Power for a clockwork toy: one spring each, 50,000 a year. It must take five turns of the key, store about 1 J, and ask no more than 100 N mm of a child's fingers. It should still push slightly when run down.

Datum: the winding arbor's axis. The arbor's hub is 4.6 mm across and has a notch for a hook. The notch's drive wall lies on a plane through the axis, and its floor is 1.5 mm from the axis. At the notch the hub is flattened to 2.1 mm from the axis, for the hook's bend. The outer end is to be held by an upright steel wall 12.6 mm wide and 0.7 mm thick, with its inner face 10.8 mm behind the axis. In front, a turning arbor leaves 11.1 mm. Both sides are open. Height between the discs above and below is 6.1 mm, but only 5.25 mm at the hub, under the arbor's wider head.

Someone will force the key when it is tight, with up to 0.34 N m.

A spiral ribbon of stainless spring steel 301 fits the flat space. It is 5 mm wide, 0.25 mm thick and 705 mm long. Five turns add 1,300 N mm² × 31.4/705 = 58 N mm to about 6 N mm of preload, well under the finger limit.

Sixteen coils at a pitch of 0.51 mm fill the room from hub to rear wall. The five outermost are drawn out sideways, each 1 mm more than the last, since the sides are open; that adds 30 mm of ribbon.

Wound hard on the hub, it carries about 78 N mm: 6 × 78/(5 × 0.25²) = 1,500 MPa, against a yield near 1,700. The tight coil is the stop.

The inner end hooks into the notch. The outer end wraps round both edges of the wall, so overwinding can't simply unroll it; its hold at 0.34 N m is to be tested. The strip's edges are rounded by 0.1 mm. Both ends are annealed before they are bent: a hook of 0.5 mm mean radius stretches the outer fibre by 0.125/0.5 = 25%, and strip this hard would crack. The ribbon is bent from the inner hook outward, then stress relieved.

The program draws the spring run down in the toy. It is formed half a turn more open than that, spread evenly along the ribbon, which gives the preload: 1,300 × 3.14/705 = 5.8 N mm.

CAD program (CadQuery, mm):

```python
"""Mainspring, as it sits in the toy when run down; it is formed half a turn more open."""

from math import atan2, cos, degrees, radians, sin, sqrt
import cadquery as cq

PLAY = 0.1  # on the diameter, between the hub and the spring's eye
FRAME_T, FRAME_W, REAR, FRONT = 0.7, 12.6, -11.5, 29.5
RIBBON_T = 0.25
RIBBON_W = 5
RIBBON_EDGE = 0.1
COILS, LOOPS, LOOP_STEP = 16, 5, 1  # the loops run flat past the rear wall and the turning arbor in front, and round off there when first wound
HOOK_R, INNER_TAIL, OUTER_TAIL = 0.5, 0.35, 2.5
HUB_D = 4.6
WALLS = (REAR + FRAME_T / 2, FRONT - FRAME_T / 2)
EYE_COIL_R = (HUB_D + PLAY + RIBBON_T) / 2
HOOK_X = RIBBON_T / 2 - HOOK_R  # centre of the inner hook, whose tail lies on the notch's wall
HOOK_Y = sqrt((EYE_COIL_R - HOOK_R) ** 2 - HOOK_X ** 2)
RIBBON_START = (HOOK_X + HOOK_R, HOOK_Y - INNER_TAIL)
COIL_PITCH = (-WALLS[0] - HOOK_R - EYE_COIL_R) / COILS  # the last coil ends at the rear wall
CLASP_Y = FRAME_W / 2 - sqrt((HOOK_R - RIBBON_T / 2) ** 2 - (FRAME_T / 2) ** 2)  # the clasp's two bends sit on the wall's edges


def ribbon_steps():
    """The ribbon from its inner end: (length, 0) for a straight, (radius, angle) for a bend to the left."""
    hook = degrees(atan2(HOOK_Y, HOOK_X))
    steps = [(INNER_TAIL, 0), (HOOK_R, hook), (EYE_COIL_R, 180 - hook), (EYE_COIL_R, 180), (EYE_COIL_R + COIL_PITCH / 2, 180)]
    for k in range(1, COILS):
        radius, loop = EYE_COIL_R + k * COIL_PITCH, k + LOOPS + 1 - COILS
        flat = [(loop * LOOP_STEP, 0)] if loop > 0 else []
        steps += [*flat, (radius, 180), *flat, (radius + COIL_PITCH / 2, 180)]
    # the end runs along the rear wall and clasps it round both edges, so that overwinding can't unroll it
    return steps + [(CLASP_Y, 0), (HOOK_R, -180), (2 * CLASP_Y, 0), (HOOK_R, -180), (OUTER_TAIL, 0)]


def bend_point(at, heading, radius, angle):
    """The point reached from `at` after a bend; a negative angle bends to the right."""
    r = radius if angle > 0 else -radius
    a, b = radians(heading), radians(heading + angle)
    return at[0] + r * (sin(b) - sin(a)), at[1] + r * (cos(a) - cos(b))


at, heading = RIBBON_START, 90
line = cq.Workplane("XY", origin=(0, 0, RIBBON_W / 2)).moveTo(*at)
for size, angle in ribbon_steps():
    if angle:
        middle = bend_point(at, heading, size, angle / 2)
        at = bend_point(at, heading, size, angle)
        line = line.threePointArc(middle, at)
        heading += angle
    else:
        at = (at[0] + size * cos(radians(heading)), at[1] + size * sin(radians(heading)))
        line = line.lineTo(*at)

section = cq.Sketch().rect(RIBBON_W, RIBBON_T).vertices().fillet(RIBBON_EDGE).reset()
spring = (
    cq.Workplane(cq.Plane(origin=(*RIBBON_START, RIBBON_W / 2), xDir=(0, 0, 1), normal=(0, 1, 0)))
    .placeSketch(section)
    .sweep(line.wire(), transition="transformed")
)

result = spring
```
